Behind a flat-pack shoe cabinet, two equal panels side by side close the back and keep the body square. Design that panel.

- The panels stand in grooves 3.5 mm wide. Groove floors are 582 mm apart across the cabinet and 1,027 mm apart in height.
- In the middle, a plastic strip joins the two. Its slots are 3.4 mm wide, with a 1 mm web between them.
- Two wall screws, with 8 mm heads, go in from inside the cabinet through these panels into a rail just behind. Each lies 145.5 mm from the cabinet's middle and 33.5 mm below the upper groove's floor. The head must seat on the rail.
- Panels slide in from above, fitted by the buyer, who should not have to tell left from right or top from bottom.
- No piece in the carton may be wider than 400 mm.
- 40,000 a year.

Slots of 3.4 and 3.5 mm call for a 3 mm sheet, with room for paint. MDF in that thickness is sawn to size, drilled in a jig and painted.

Two panels of 290 mm and the 1 mm web make 581 mm, which leaves 1 mm in all across the grooves. The height of 1,026.2 mm leaves 0.8 mm. With so little play the panels can slide down by hand, yet still stop the body from leaning far.

The wall screw falls on the panel's centre line, because half of 290 plus half the web is 145.5 mm. A 15 mm hole there passes the 8 mm head and the driver, so the screw clamps the rail and not the thin sheet. The same hole is repeated at the other end, each 32.7 mm from its edge. The panel then fits either way up, on either side, and one pattern serves both.

CAD program (CadQuery, mm):

```python
"""Back. Pierced at both ends, so that it fits any way round.

z = 0 is its lower edge, which stands on the lower groove's floor.
x = 0 is its own centre line, 145.5 mm from the cabinet's middle.
"""

import cadquery as cq

HEIGHT = 1045
BOARD = 15
INNER_H = HEIGHT - 2 * BOARD
BACK_T, BACK_W, BACK_H = 3, 290, INNER_H + 11.2
GROOVE_DEPTH = 6
RAIL_H = 55
ACCESS_D, ACCESS_Z = 15, GROOVE_DEPTH + INNER_H - RAIL_H / 2  # a wall screw and its driver pass through each back half
ACCESS_HOLES = (BACK_H - ACCESS_Z, ACCESS_Z)

back = (
    cq.Workplane("XY")
    .box(BACK_W, BACK_T, BACK_H, centered=(True, True, False))
    .cut(
        cq.Workplane("XZ")
        .pushPoints([(0, z) for z in ACCESS_HOLES])
        .circle(ACCESS_D / 2)
        .extrude(BACK_T, both=True)
    )
)

result = back
```
